At the front end of a long hollow drive shaft in a robot's forearm, this piece hands the torque on to a reducer. The shaft is a drawn tube of weldable steel, 69.85 mm outside with a 3.175 wall; its end is the datum. The reducer's input is a male involute spline, module 1.25 with 50 teeth, which starts 5 mm beyond the tube's end and is 27 long. It is pushed in axially at assembly and must come out again. A second shaft, 52 mm at its thickest, runs through the middle. The finished shaft is threaded through an 86 mm hole. It carries up to 105 N m at 1,000 rpm. Annual quantity: 600.

The tube's wall is too thin for a spline, so this piece thickens its end. The load is light: 105 N m at the 62.5 mm pitch diameter is 3.4 kN, shared by 50 teeth. Hard flanks aren't needed, so I choose S355, which welds to the tube without preheating. It is turned, and the spline is broached right through.

A socket, 70.0 mm in bore and 20 deep, slips over the tube until the tube's end meets a step. That centres the two before they are welded all round. Beyond the step the spline runs for 30 mm, 25 of it in engagement.

The spline's inner diameter is 60 mm, so the 52 mm shaft passes. The outside is 80, which leaves 7 mm of wall behind the spline and 5 round the tube, and clears the 86 mm hole by 3 all round.

The part in FreeCAD (millimetres):

```python
"""J4 shaft coupling."""

import math
import FreeCAD as App
import Part
from FreeCAD import Vector


def polar(r, angle):
    return r * math.cos(math.radians(angle)), r * math.sin(math.radians(angle))


def minor(spline):
    module, teeth, width = spline
    return module * (teeth - 2)


EDGE = 0.5
SPLINE_PLAY = 0.01
SPLINES = {4: (1.25, 50, 22), 5: (1.25, 28, 22), 6: (0.8, 19, 20)}  # involute splines by axis: module, teeth, width
TUBES = {4: (69.85, 3.175, 30, 1240), 5: (44.45, 3.175, -10, 1519), 6: (31.75, 1.6, 22, 1483)}  # d, wall, from, to; J6 would whirl from 1,950 rpm
SOCKETS, WELD_LAP = {4: (80, 30), 5: (52, 26), 6: (TUBES[6][0], 35)}, 20  # d, splined length; J6's ends 1 short of its pinion's shoulder


def socket_section(axis):
    """A splined coupling laps over its tube; that of J6 goes into it, to pass through the J5 coupling."""
    (d, length), bore, seat, wall = SOCKETS[axis], minor(SPLINES[axis]), TUBES[axis][0] + 0.15, TUBES[axis][1]
    if axis == 6:
        return [(bore, 0), (20, 0), (20, -WELD_LAP), (d - 2 * wall - 0.2, -WELD_LAP), (d - 2 * wall - 0.2, 0), (d - 1.5 * wall, 0), (d, 3), (d, length), (bore, length)]
    return [(bore, 0), (seat, 0), (seat, -WELD_LAP), (d, -WELD_LAP), (d, length), (bore, length)]


def outline(points):
    """A face with straight sides."""
    return Part.Face(Part.makePolygon(points + points[:1]))


def prism(points, start, end):
    """Extrudes an outline between two heights."""
    return outline([Vector(x, y, start) for x, y in points]).extrude(Vector(0, 0, end - start))


def spin(section):
    """Revolves a section of (diameter, z) about the Z axis."""
    return outline([Vector(d / 2, 0, z) for d, z in section]).revolve(Vector(0, 0, 0), Vector(0, 0, 1), 360)


def broken(section):
    """A turned section, listed anticlockwise, with its square outer edges chamfered."""
    points = []
    for before, (d, z), after in zip(section[-1:] + section[:-1], section, section[1:] + section[:1]):
        a, b = Vector((before[0] - d) / 2, before[1] - z, 0), Vector((after[0] - d) / 2, after[1] - z, 0)
        if abs(a.dot(b)) < 1e-6 and b.cross(a).z > 0 and min(a.Length, b.Length) > 3.5 * EDGE:
            points += [(d + 2 * EDGE * way.x / way.Length, z + EDGE * way.y / way.Length) for way in (a, b)]
        else:
            points.append((d, z))
    return points


def half_tooth(module, teeth, r, backlash):
    """Half the angle that a 20 degree involute tooth spans at radius r."""
    base, involute = module * teeth / 2 * math.cos(math.radians(20)), lambda a: math.tan(a) - a
    return math.degrees((math.pi * module / 2 - backlash) / (module * teeth) + involute(math.radians(20)) - involute(math.acos(min(1, base / r))))


def spline_bore(spline):
    """The corners of the broached hole that takes a spline."""
    module, teeth, width = spline
    radii = [module * (teeth / 2 + rise) for rise in (-1.05, 0, 1.2)]
    flank = [(r, half_tooth(module, teeth, r, -SPLINE_PLAY)) for r in radii]
    return [polar(r, 360 * k / teeth + way * half) for k in range(teeth) for way in (-1, 1) for r, half in flank[::-way]]


axis = 4

socket = spin(broken(socket_section(axis)))
socket = socket.cut(prism(spline_bore(SPLINES[axis]), 0, SOCKETS[axis][1]))

result = socket
Part.show(result)
```
